- Carries a robot arm along two floor rails at 2.35 m/s; 400 a year.
- Datum: floor, track centre line, carriage middle (x along, y across, z up).
- Rails: top z 370, underside z 340, outer edges y ±475. Cam rollers of 72 mm, on 28 mm eccentric collars, run on top, under and on the edge.
- Rail covers: y ±331 to ±427, up to z 476. Rack: y −330 to −280, z 346 to 376, teeth toward the middle.
- Arm's foot: z 690. Four ears at 455 mm radius on the diagonals, each with two M24 screws 64 mm to either side; 20 mm pins in two opposite ears.
- Drive gearbox: seat z 455, centre y −242, pilot 110 mm, four M12 on 164 × 124 mm.
- A cable chain lies below, y −110 to 220, up to z 399. Its tow plate needs a seat at z 690.
- End buffers strike at y −250, z 392, with 70 kN.
- Load: 18.6 kN of weight and 14 kN m of tipping, any way round.
- Chips and dust lie on the rails. Eight felt wipers go on the carriage's ends, with two M6 screws each.
- It also carries an oiler (M12) on a rib, a felt wheel (M10) under the gearbox seat that oils the pinion, and an 8 mm zeroing pin at x −545, y 296, pointing down from z 425.

Tipping decides the wheelbase. With top and bottom rollers at x ±565, the worst corner presses with about 14 kN and the opposite one lifts with about 5 kN. Each corner therefore has a roller above, below and beside the rail.

One ductile-iron sand casting joins these corners to the arm's seat. Four hollow legs reach down over the rails, with arches between them. The roller collars sit in reamed holes through 28 mm of iron.

Two 18 mm cross ribs hold a 25 mm shelf for the gearbox. Their lower edges slope up over the chain and clear it by about 33 mm. Strikers at x ±390 run from these ribs, so the buffers' 70 kN enters through the frame and not through a leg. The legs still have to hold the carriage straight. The push is 250 mm off the middle: even with the arm's weight central, this twist of 17.5 kN m loads two opposite guide rollers, 910 mm apart, with about 19 kN each. With the arm stretched out across the track, away from the buffer, 14 kN m on 18.6 kN puts the mass centre 750 mm off the middle. The push then has a lever of 1 m and, if no joint of the arm gives way, loads these rollers with about 77 kN each. Every 100 mm by which the mass centre lies above z 392 also adds 7 kN m of tipping, or about 3 kN at a corner. The 14 and 5 kN above are thus for running only. Rollers, collars and lugs must be proved for a buffer stop with the arm raised, and for one with it stretched out away from the buffer, before the carriage is made.

The arm's four pads and the gearbox seat are milled in one set-up, which keeps the pinion square to the arm's seat. The eccentric collars then level both on the track. The pads and the gearbox seat carry 3 mm of stock. All screw and pin holes are drilled in a jig.

The model, in CadQuery:

```python
"""Carriage."""

import math
import cadquery as cq

SEAT_Z = 690
STOCK = 3  # left on cast faces for machining
PLAY = 0.05  # running clearance, a side
RACK_MODULE = 4
RAIL_Z = 340
RACK_Z = 346
RAIL_IN = 330
RAIL_OUT = 475
RAIL_T = 30
RAIL_TOP = RAIL_Z + RAIL_T
RACK_W = 50
RACK_LINE = RAIL_IN - RACK_W + RACK_MODULE
COLLAR_R = 46
BUFFER_Y, BUFFER_Z = -250, RACK_Z + COLLAR_R
CARRIAGE_L, LEG_IN, LEG_FLOOR, WIPER_WALL, PLATFORM_Z = 625, 480, 508, 18, SEAT_Z - 4
CARRIAGE_ROWS = [(120, 486, 395, 720, 405, 720, 470, 480, 490, 280, 462), (210, 486, 395, 720, 405, 720, 492, 430, 524, 280, 466), (300, 486, 395, 720, 405, 720, 524, 385, 556, 280, 470),
                 (390, 486, 395, 720, 402, 720, 534, 380, 562, 275, 474), (455, 486, 392, 712, 398, 704, 528, 385, 556, 265, 478), (510, 486, 385, 655, 400, 640, 526, 390, 540, 255, 480),
                 (570, 485, 370, 578, 398, 552, 516, 370, 516, 235, 480), (625, 477, 325, 505, 380, 460, 492, 330, 486, 205, 472), (663, 459, 255, 464, 350, 396, 460, 285, 457, 175, 455),
                 (PLATFORM_Z, 436, 220, 436, 335, 360, 434, 250, 434, 150, 434)]
CARRIAGE_ROOM = [(200, 462, 452, 40), (575, 462, 452, 40), (632, 444, 442, 110), (664, 414, 414, 120)]  # z, half length, half width, corner
LEG_CORE = [(366, 325, 392, 430, 508), (445, 255, 385, 505, 514), (492, 245, 388, 507, 503), (530, 245, 392, 478, 492), (585, 275, 392, 434, 468)]
END_ARCH = [(434, 200, 0), (434, 420, 30), (421, 484, 24), (300, 492, 300), (0, 504, 0)]  # y, z, corner radius
SIDE_ARCH = [(0, 424, 0), (270, 420, 260), (390, 312, 14), (494, 312, 8), (526, 262, 60), (586, 232, 20), (640, 232, 0)]  # x, z, corner radius
BEAM_PANEL, BEAM_PANEL_Z, BEAM_PANEL_DEPTH = (640, 72), 568, 11
DIMPLE_AT, DIMPLE_SIZE, DIMPLE_SLOPE, DIMPLE_SPLAY = (524, 452, 577), (98, 42, 33), 36, 10
ROLLER_D = 72
ECCENTRIC_D = 28
ROLLER_X, GUIDE_X = 565, 455
GUIDE_Y, GUIDE_Z = RAIL_OUT + ROLLER_D / 2 + PLAY, RAIL_Z
LUG_T = LEG_FLOOR - LEG_IN
STRIKER_X = 390  # the faces that meet the end buffers
PINION_TEETH = 21
PINION_Y = RACK_MODULE * PINION_TEETH / 2 - RACK_LINE
FELT_TEETH = 17
FELT_WAY = 13
OILER_AT = (-200, 520)
SHELF_Z = 455
SHELF_T = 25
RIB_X = 130
RIB_T = 18
ZERO_PIN = (-545, 296, 425)
CHAIN_Y = 55
TOW_T = 6
TOW_W = 300
TOW_PAD_Z = SEAT_Z
TOW_FOOT_X = -400
TOW_WEB_X = -470
EAR_T = 35
EAR_R = 455
EAR_BOLT = 64
X, Y, Z = cq.Vector(1, 0, 0), cq.Vector(0, 1, 0), cq.Vector(0, 0, 1)
CORNERS = [(sx, sy) for sx in (-1, 1) for sy in (-1, 1)]
THREAD_PITCH = {6: 1, 10: 1.5, 12: 1.75, 24: 3}


def facing(origin, normal):
    """A frame on a face, with z out of it."""
    return cq.Location(cq.Plane(origin, Y if abs(normal.x) > 0.9 else X, normal))


def polar(r, angle):
    return r * math.cos(math.radians(angle)), r * math.sin(math.radians(angle))


def circle_of(d, count, start=0):
    return [polar(d / 2, start + 360 * k / count) for k in range(count)]


def grid(w, h):
    return [(x * w / 2, y * h / 2) for x in (-1, 1) for y in (-1, 1)]


def holes(at, points, d, depth):
    """Holes from the face `at` inward."""
    tool = cq.Solid.makeCylinder(d / 2, depth, cq.Vector(0, 0, -depth))
    return [tool.moved(at * cq.Location(cq.Vector(*p))) for p in points]


def taps(at, points, d, depth):
    """Threaded holes; the core is drilled two turns deeper."""
    pitch = THREAD_PITCH[d]
    return holes(at, points, d, depth) + holes(at, points, round(d - pitch + 0.01, 1), depth + 2 * pitch)


def screw_taps(at, points, d, length, grip):
    """Threads for screws that go through `grip` of work before they reach the face `at`."""
    return taps(at, points, d, length - grip + 2 * THREAD_PITCH[d])


def block(x0, x1, y0, y1, z0, z1):
    (x0, x1), (y0, y1), (z0, z1) = sorted((x0, x1)), sorted((y0, y1)), sorted((z0, z1))
    return cq.Solid.makeBox(x1 - x0, y1 - y0, z1 - z0, cq.Vector(x0, y0, z0))


def across(y):
    """The x-z plane at y; it extrudes toward -y."""
    return cq.Workplane("XZ", origin=(0, y, 0))


def outline(at, points, radius=0):
    """A polygon with round corners; a point's third number is its own radius."""
    face = cq.Face.makeFromWires(cq.Wire.makePolygon([cq.Vector(*p[:2]) for p in points], close=True))
    for x, y, r, *_ in ((*p, radius) for p in points):
        if r:
            corner = min(face.Vertices(), key=lambda v: math.dist((v.X, v.Y), (x, y)))
            face = face.fillet2D(r, [corner])
    return at.newObject([face.outerWire().moved(at.plane.location)]).toPending()


def both_sides(half):
    """An outline that starts or ends on the middle, with its mirror image."""
    return [p for p in half if p[0]] + [(-u, *rest) for u, *rest in half[::-1]]


def belt(at, a, ra, b, rb):
    """The outline round two circles."""
    way = math.degrees(math.atan2(b[1] - a[1], b[0] - a[0]))
    side = math.degrees(math.acos((ra - rb) / math.dist(a, b)))

    def on(c, r, angle):
        u, v = polar(r, way + angle)
        return c[0] + u, c[1] + v

    return (
        at.moveTo(*on(a, ra, side))
        .threePointArc(on(a, ra, 180), on(a, ra, -side))
        .lineTo(*on(b, rb, -side))
        .threePointArc(on(b, rb, 0), on(b, rb, side))
        .close()
    )


def even(rows, count=16):
    """Rows at even steps, on curves that pass through the given ones and never overshoot them."""
    steps = [b[0] - a[0] for a, b in zip(rows, rows[1:])]
    rates = [[(v - u) / h for u, v in zip(a, b)] for a, b, h in zip(rows, rows[1:], steps)]
    slopes = [rates[0], *([2 * p * q / (p + q) if p * q > 0 else 0 for p, q in zip(a, b)] for a, b in zip(rates, rates[1:])), rates[-1]]
    out = []
    for i in range(count):
        s, k = i * sum(steps) / (count - 1), 0
        while k < len(steps) - 1 and s > steps[k]:
            s, k = s - steps[k], k + 1
        t, h = s / steps[k], steps[k]
        out.append([(1 + 2 * t) * (1 - t) ** 2 * a + t * (1 - t) ** 2 * h * p + t * t * (3 - 2 * t) * b + t * t * (t - 1) * h * q for a, b, p, q in zip(rows[k], rows[k + 1], slopes[k], slopes[k + 1])])
    return out


def flowing(rows, count):
    """Rows at even steps along a list whose first size doesn't rise evenly."""
    return [r[1:] for r in even([(k, *r) for k, r in enumerate(rows)], count)]


def stacked(at, rows, ruled=False):
    """A loft up through rounded rectangles (z, length, width, corner)."""
    sketches = [cq.Sketch().rect(length, width).vertices().fillet(corner).moved(cq.Location(cq.Vector(0, 0, z))) for z, length, width, corner in rows]
    return at.placeSketch(*sketches).loft(ruled=ruled)


ON_SEAT = cq.Location((0, 0, SEAT_Z), (0, 0, 1), -90)
E1_BOX_AT = facing((0, PINION_Y, SHELF_Z), Z)
FELT_X, FELT_Y = polar(RACK_MODULE * (PINION_TEETH + FELT_TEETH) / 2, FELT_WAY)
EARS = circle_of(2 * EAR_R, 4, 45)
BASE_BOLTS = [(cq.Vector(*polar(EAR_R, a)) + cq.Vector(*polar(EAR_BOLT, a + s))).toTuple()[:2] for a in (45, 135, 225, 315) for s in (-90, 90)]
WIPERS = [facing((sx * CARRIAGE_L, sy * y, z), X * sx) * cq.Location((0, 0, 0), (0, 0, 1), turn) for sx, sy in CORNERS
          for y, z, turn in ((453, RAIL_TOP + PLAY, 90 - 90 * sx), (RAIL_OUT + PLAY, RAIL_Z + RAIL_T / 2 - 8, -90 * sy))]


def carriage_plan(z, *sizes):
    """The outline at height z: a smooth curve inside the polygon of a row's corners, alike in all four quarters."""
    corners = list(zip(sizes[::2], sizes[1::2]))
    (beam, root), (waist, side) = corners[0], corners[-1]
    quarter = [(beam, 0), (beam, root - 70), *corners, (waist - 110, side), (0, side)]
    edges = []
    for sx, sy in ((1, 1), (-1, 1), (-1, -1), (1, -1)):
        polygon = [cq.Vector(sx * x, sy * y, z) for x, y in quarter[:: sx * sy]]
        sides = [b - a for a, b in zip(polygon, polygon[1:])]
        # the curve touches the inner sides of the polygon at their middles
        points = [polygon[0], *((a + b) * 0.5 for a, b in zip(polygon[1:-2], polygon[2:-1])), polygon[-1]]
        tangents = [sides[0] * 2, *sides[1:-1], sides[-1] * 2]
        edges.append(cq.Edge.makeSpline(points, tangents=tangents, parameters=[float(k) for k in range(len(points))], scale=False))
    return cq.Wire.assembleEdges(edges)


def leg_core(sx, sy):
    plans = [outline(cq.Workplane(origin=(0, 0, z)), [(sx * x, sy * y) for x, y in ((root, 440), (hip, out), (toe, out), (toe, 424), (toe - 36, 396), (hip - 20, 396))], 8) for z, root, hip, toe, out in LEG_CORE]
    return cq.Solid.makeLoft([plan.val() for plan in plans], True)


def dimple(sx, sy):
    """The drop-shaped hollow in the back of a leg."""
    (x, y, z), (length, width, depth) = DIMPLE_AT, DIMPLE_SIZE
    at = (
        cq.Location((sx * x, sy * y, z))
        * cq.Location((0, 0, 0), (0, 0, 1), 90 - sx * 90 + sx * sy * DIMPLE_SPLAY)
        * cq.Location((0, 0, 0), (0, 1, 0), DIMPLE_SLOPE)
    )
    rings = [(30, 1.05), (0, 1), (-0.45 * depth, 0.88), (-0.8 * depth, 0.66), (-depth, 0.36)]
    return cq.Solid.makeLoft([belt(cq.Workplane(origin=(0, 0, h)), (-0.6 * length * f, 0), 0.7 * width * f, (0.55 * length * f, 0), width * f).val() for h, f in rings]).moved(at)


inner, shelf = CARRIAGE_L - WIPER_WALL, SHELF_Z - SHELF_T
carriage = cq.Workplane(obj=cq.Solid.makeLoft([carriage_plan(*row) for row in flowing(CARRIAGE_ROWS, 19)]))
carriage = carriage.intersect(block(-CARRIAGE_L, CARRIAGE_L, -600, 600, 0, 800))

# the arches under the cross beams and between the claws
carriage = carriage.cut(outline(cq.Workplane("YZ"), both_sides(END_ARCH)).extrude(700, both=True))
carriage = carriage.cut(outline(cq.Workplane("XZ"), both_sides([(SIDE_ARCH[-1][0], 100), *SIDE_ARCH[::-1]])).extrude(600, both=True))
carriage = carriage.cut(cq.Workplane().newObject([dimple(*corner) for corner in CORNERS]))
for sx in (-1, 1):
    beam_face = cq.Workplane(cq.Plane((sx * CARRIAGE_ROWS[0][1], 0, BEAM_PANEL_Z), (0, 1, 0), (sx, 0, 0)))
    carriage = carriage.cut(stacked(beam_face, [(h, BEAM_PANEL[0] + 2 * h, BEAM_PANEL[1] + 2 * h, 30 + h) for h in (-BEAM_PANEL_DEPTH, 4)]))

# pads for the robot's ears and the tow bracket, and the boss of the zeroing pin
ear_pads = cq.Workplane(origin=(0, 0, SEAT_Z - 20)).pushPoints(EARS).circle(96).extrude(20 + STOCK)
carriage = carriage.union(ear_pads.intersect(cq.Workplane().circle(EAR_R + 50).extrude(900)))
tow_pad = [(z, TOW_FOOT_X - TOW_WEB_X - 4 + 2 * grow, TOW_W + 2 * grow, 10) for z, grow in ((640, 4), (TOW_PAD_Z + STOCK, 0))]
carriage = carriage.union(stacked(cq.Workplane(origin=((TOW_FOOT_X + TOW_WEB_X) / 2 + 4, CHAIN_Y, 0)), tow_pad))
x, y, z = ZERO_PIN
carriage = carriage.union(belt(cq.Workplane(origin=(0, 0, 510)), (x + 85, y), 15, (x, y), 12).extrude(100))
carriage = carriage.union(cq.Workplane(origin=ZERO_PIN).circle(20).extrude(200).edges("%CIRCLE").fillet(9))
carriage = carriage.cut(stacked(cq.Workplane(), [(z, 2 * x, 2 * y, r) for z, x, y, r in CARRIAGE_ROOM], ruled=True))
carriage = carriage.cut(cq.Workplane().newObject([leg_core(*corner) for corner in CORNERS]))

# room for the rails and the rollers; the pockets for their nuts, and the windows of the guide rollers
carriage = carriage.cut(block(-700, 700, -LEG_IN, LEG_IN, 0, RAIL_TOP + 8))
carriage = carriage.cut(cq.Workplane().newObject([block(sx * GUIDE_X, sx * inner, sy * 400, sy * LEG_IN, 300, END_ARCH[2][1] - 6) for sx, sy in CORNERS]))
for sx, sy in CORNERS:
    pocket = [(sx * ROLLER_X + u, z) for u, z in ((-30, 272), (30, 272), (30, 488), (-30, 488))]
    window = [(sx * GUIDE_X + u, GUIDE_Z + v, r) for u, v, r in ((-41, 0, 3), (41, 0, 3), (41, 135, 36), (-41, 135, 36))]
    carriage = carriage.cut(outline(across(sy * LEG_FLOOR), pocket, 28).extrude(-80 * sy))
    carriage = carriage.cut(outline(across(sy * 400), window).extrude(-200 * sy))

# two cross ribs with the gearbox shelf between them, and the strikers for the end buffers
rib = [(-340, shelf), (-120, shelf), (150, 560), (462, 560), (462, 600), (420, 668), (-420, 668), (-462, 600), (-462, 520), (-340, 505)]
striker = [(RIB_X + 2, 668), (RIB_X + 2, 560), (STRIKER_X - 50, BUFFER_Z - 20, 10), (STRIKER_X, BUFFER_Z - 20, 3), (STRIKER_X, 668)]
for sx in (-1, 1):
    carriage = carriage.union(outline(cq.Workplane("YZ", origin=(sx * RIB_X, 0, 0)), rib).extrude(sx * RIB_T))
    carriage = carriage.union(outline(across(BUFFER_Y), [(sx * x, *rest) for x, *rest in striker]).extrude(10, both=True))
carriage = carriage.union(block(-RIB_X, RIB_X, -340, PINION_Y + 95, shelf, SHELF_Z - 2))
carriage = carriage.union(cq.Workplane(origin=(0, PINION_Y, SHELF_Z - 2)).rect(188, 156).extrude(STOCK + 2).edges("|Z").fillet(12))
carriage = carriage.union(cq.Workplane(origin=(0, 0, 630)).pushPoints(BASE_BOLTS + EARS).circle(26).extrude(40))
carriage = carriage.cut(block(-RIB_X, RIB_X, -346, 250, SHELF_Z + 20, 800))
carriage = carriage.cut(cq.Workplane(origin=(0, PINION_Y, 400)).circle(55 - STOCK).extrude(100))

# milled faces and the seat of the gearbox
carriage = carriage.cut(cq.Workplane(origin=(0, 0, SEAT_Z)).pushPoints(EARS).circle(100).extrude(STOCK + 2))
carriage = carriage.cut(
    cq.Workplane(origin=((TOW_FOOT_X + TOW_WEB_X) / 2, CHAIN_Y, TOW_PAD_Z))
    .rect(TOW_FOOT_X - TOW_WEB_X + 22, TOW_W + 24)
    .extrude(10)
    .edges("|Z")
    .fillet(10)
)
carriage = carriage.cut(cq.Workplane(origin=(0, PINION_Y, SHELF_Z)).rect(196, 164).extrude(STOCK + 2).edges("|Z").fillet(10))
carriage = carriage.cut(cq.Workplane(origin=(0, PINION_Y, shelf - 1)).circle(55).extrude(SHELF_T + 1))

ROLLERS = [((sx * ROLLER_X, sy * LEG_IN, z), Y * sy) for sx, sy in CORNERS for z in (RAIL_TOP + ROLLER_D / 2 + PLAY / 5, RAIL_Z - ROLLER_D / 2 - PLAY)]
ROLLERS += [((sx * GUIDE_X, sy * GUIDE_Y, GUIDE_Z), -Z) for sx, sy in CORNERS]
CARRIAGE_HOLES = [
    *screw_taps(ON_SEAT, BASE_BOLTS, 24, 75, EAR_T + 4),
    *holes(ON_SEAT, EARS[::2], 20, 26),
    *taps(E1_BOX_AT, grid(164, 124), 12, SHELF_T + 1),
    *screw_taps(facing((TOW_FOOT_X - 30, CHAIN_Y, TOW_PAD_Z), Z), [(0, -110), (0, 0), (0, 110)], 10, 25, TOW_T),
    *(hole for at, way in ROLLERS for hole in holes(facing(at, way), [(0, 0, LUG_T)], ECCENTRIC_D, LUG_T + 2)),
    *(tap for at in WIPERS for tap in screw_taps(at, [(-12, 28), (12, 28)], 6, 20, 10)),
    *holes(facing(ZERO_PIN, -Z), [(0, 0)], 8, 26),
    *taps(facing((FELT_X, PINION_Y + FELT_Y, shelf), -Z), [(0, 0)], 10, 17),
    *taps(facing((RIB_X + RIB_T, *OILER_AT), X), [(0, 0)], 12, RIB_T + 1),
]
carriage = carriage.cut(cq.Workplane().newObject(CARRIAGE_HOLES))

result = carriage
```
